Round the edge of a steriliser's lid runs a ring of steel ribs at up to 138 °C. Its plastic cover must stay below 60 °C outside, so the ribs need insulation round them.

Radii are from the lid's axis, heights from the face that the ribs stand on:
- The ribs' outer face is at radius 233 and 45 mm high. A flat insulating layer on top of them reaches height 57, and its edge must be covered too.
- Switches and their brackets begin at radius 256.
- Four blocks on the diagonals, 40 mm wide and 45 mm high, reach out to radius 253. Locking pins slide out of their ends.
- Six flat lugs, 24 mm wide and 6 mm high, lead outward at 4, 68, 112, 176, 240 and 300°.
- Two 16 mm posts lie on the face, parallel to the x axis, at y 110, one on each side.
- At 90° two hinge arms leave the ribs; their outer faces are 73 mm apart. Each arm is 15 mm thick and 33 mm high.
- At the front, 270°, the cover's inside slopes down to height 55 at radius 253. The back of a screen in the cover comes down to height 51 at the same radius, at 295°.
- 300 sets a year, fitted after the blocks, lugs, posts and arms are welded.

Since everything that crosses the insulation is already welded on, it has to go round from outside. I use a strip of glass-fibre felt, cut flat and wound round the ribs; it bears the heat and bends to the radius without a mould.

The strip is 20 mm thick, from radius 233 to 253. That brings it level with the ends of the blocks and keeps it 3 mm from the switch brackets. It is 57 mm high, so it also closes the edge of the flat layer on the ribs.

At the front a square edge would run 2 mm into the cover and up to 6 mm into the back of the screen. The strip's upper outer edge therefore has a bevel of 10 x 10 mm between the two front blocks, which clears both by about 2 mm; 10 mm of felt still covers the flat layer's edge.

All notches are open at the lower edge, so the strip can be lowered over the parts in its way. Those for the blocks are about 42 mm wide and 45 mm high, those for the lugs 26 x 7 mm. The posts cross the felt at a slant and get notches of 26 x 17 mm; the felt gives where a post touches it.

The strip runs across the hinge too. If it stopped outside the arms, 76 mm of the flat layer's edge would stay open, and 43 mm of rib between the arms bare. So each arm gets a notch of 19 x 34 mm, which leaves 1 to 4 mm open beside it. The strip's two ends meet midway between the arms, 1 mm apart, and are glued to the ribs there. The cover's temperature is still to be measured.

CAD program (OpenSCAD, mm):

```openscad
// Lid jacket, about the lid's axis; the face that the ribs stand on is at z = 1057.

$fn = 360;

BORE = 454;
WALL = 3;  // wall
R_OUT = BORE / 2 + WALL;
HEAVY_T = 15;  // plate of the hinge
LUG_ANGLES = [45, 135, 225, 315];
JACKET_T = 20;
JACKET_GAP = 1;  // between the strip's ends
BEVEL = 10;  // keeps the strip's front edge off the cover and the screen
HINGE_W = 110;
LID_Z = 1037;
RING_T = 20;
RING_TOP = LID_Z + RING_T;
BUSH_FLANGE_T = 3;
HINGE_PLAY = 0.5;  // the hinge's play, here sideways
ARM_X = HINGE_W / 2 - HEAVY_T - BUSH_FLANGE_T - HINGE_PLAY;  // outer face of a hinge arm
ARM_H = 33;  // height of a hinge arm
GUIDE_W = 40;
GUIDE_H = 45;
RIB_IN = 221;
RIB_T = 12;  // ribs as high as the guides carry the lid's thrust to them
RIB_OUT = RIB_IN + RIB_T;
POST_D = 16;
STRUT_TOP = [110, RING_TOP + POST_D / 2];
BLANKET_T = 12;
JACKET_TOP = RING_TOP + GUIDE_H + BLANKET_T;
TRAY_SCREW_ANGLES = [4, 68, 112, 176, 240, 300];
TRAY_LUG = [60, 24, 6];
SIDES = [-1, 1];

LID_POST_ANGLE = asin(STRUT_TOP[0] / (RIB_OUT + 0.7 * JACKET_T));
HINGE_ARM_ANGLE = acos((ARM_X - HEAVY_T / 2) / (RIB_OUT + JACKET_T / 2));
LID_NOTCHES = [
    for (notch = [
        [LUG_ANGLES, GUIDE_W + 2, GUIDE_H],
        [TRAY_SCREW_ANGLES, TRAY_LUG[1] + 2, TRAY_LUG[2] + 1],
        [[LID_POST_ANGLE, 180 - LID_POST_ANGLE], POST_D + 10, POST_D + 1],
        [[HINGE_ARM_ANGLE, 180 - HINGE_ARM_ANGLE], HEAVY_T + 4, ARM_H + 1]
    ])
    for (angle = notch[0])
    [angle, RING_TOP, notch[1], 2 * notch[2]]
];

function polar(r, angle) = [r * cos(angle), r * sin(angle)];

// A rolled sheet; its windows are [angle, z, width, height].
module wrap(inner, t, low, top, seam_at, gap, windows = []) {
    difference() {
        translate([0, 0, low])
            linear_extrude(height = top - low)
                difference() {
                    circle(r = inner + t);
                    circle(r = inner);
                    sector(seam_at, gap);
                }
        for (w = windows)
            translate([0, 0, w[1] - w[3] / 2])
                linear_extrude(height = w[3])
                    sector(w[0], w[2]);
    }
}

// A wedge from the lid's axis, so wide at radius R_OUT.
module sector(angle, width) {
    half = width / 2 / R_OUT * 180 / PI;
    polygon(concat([[0, 0]], [for (s = SIDES) polar(2 * R_OUT, angle + s * half)]));
}

// What the bevel takes off the upper outer edge, between the notches of the two front blocks.
module front_bevel() {
    r = RIB_OUT + JACKET_T;
    intersection() {
        rotate_extrude()
            polygon([[r - BEVEL - 1, JACKET_TOP + 1], [r + 1, JACKET_TOP - BEVEL - 1], [r + 1, JACKET_TOP + 1]]);
        translate([0, 0, RING_TOP])
            linear_extrude(height = 2 * GUIDE_H)
                sector(270, R_OUT * PI / 2 - GUIDE_W - 2);
    }
}

difference() {
    wrap(RIB_OUT, JACKET_T, RING_TOP, JACKET_TOP, 90, JACKET_GAP, LID_NOTCHES);
    front_bevel();
}
```
